The last link of a hand-set arm holds a spinning needle at 30 kV and tilts at least 90° each way about the arm's wrist. The wrist's axis is the datum: there the link must straddle a tongue 16 mm thick with a rounded end of 8 mm radius and a 1 mm friction washer on each side, joined by a shoulder screw 6 mm in diameter and 25 mm long with a 10 mm head, while 28 mm from the axis an M8 spinneret passes through at right angles to it. The joint is clamped with 660 N and slips at 2.7 N m, which the user must overcome with one hand; needle, tube and lead weigh 0.2 kg, solvent vapour at 50 °C surrounds it, and production is 50 a year.

Acetal insulates the live needle from the rest of the arm and resists the solvents, and milling from plate suits the quantity. The link is a fork that runs out into a flat plate.

The fork's gap is 18 mm: tongue plus two washers. With 32 mm over all, each cheek is 7 mm thick, and a 4.5 mm deep seat sinks the screw's head. The gap ends 9 mm behind the axis, 1 mm clear of the tongue's round end. The plate's corners then meet the arm's flanks at about 102° each way.

The plate is 8 mm thick and has an 8.2 mm hole for the spinneret. It runs on to 58 mm, so 47 N at its end turns the joint; at the needle it would take 96 N. That push bends the cheeks at the throat with about 15 MPa, well within what acetal bears.

CAD program (CadQuery, mm):

```python
"""Hand."""

import cadquery as cq

HAND_L = 58
NEEDLE_AT = 28
FORE_R = 8
TONGUE_T = 16
FORK_T = 32
WASHER_T = 1
FORK_GAP = TONGUE_T + 2 * WASHER_T
FORK_CORNER = 1.6
HAND_T = 8
HAND_THROAT = 9
PIVOT_D = 6
PIVOT_SINK = 4.5
SPINNERET_D = 8

blade = (
    cq.Workplane("XY")
    .box(HAND_L, FORK_T, HAND_T, centered=(False, True, True))
    .translate((-HAND_L, 0, 0))
)
fork_gap = (
    cq.Workplane("XY")
    .box(4 * HAND_THROAT, FORK_GAP, 2 * FORE_R)
    .edges("|Z")
    .fillet(FORK_CORNER)
    .translate((HAND_THROAT, 0, 0))
)

hand = (
    cq.Workplane("XZ")
    .circle(FORE_R)
    .extrude(FORK_T / 2, both=True)
    .union(blade)
    .edges("|Y")
    .edges(cq.selectors.BoxSelector((-FORE_R, -FORK_T, -FORE_R), (0, FORK_T, FORE_R)))
    .fillet(5.2)
    .cut(fork_gap)
)
hand = hand.copyWorkplane(cq.Workplane("XZ", origin=(0, -FORK_T / 2, 0))).cboreHole(PIVOT_D, 10.5, PIVOT_SINK)
hand = hand.copyWorkplane(cq.Workplane("XY", origin=(-NEEDLE_AT, 0, HAND_T / 2))).hole(SPINNERET_D + 0.2)

result = hand
```
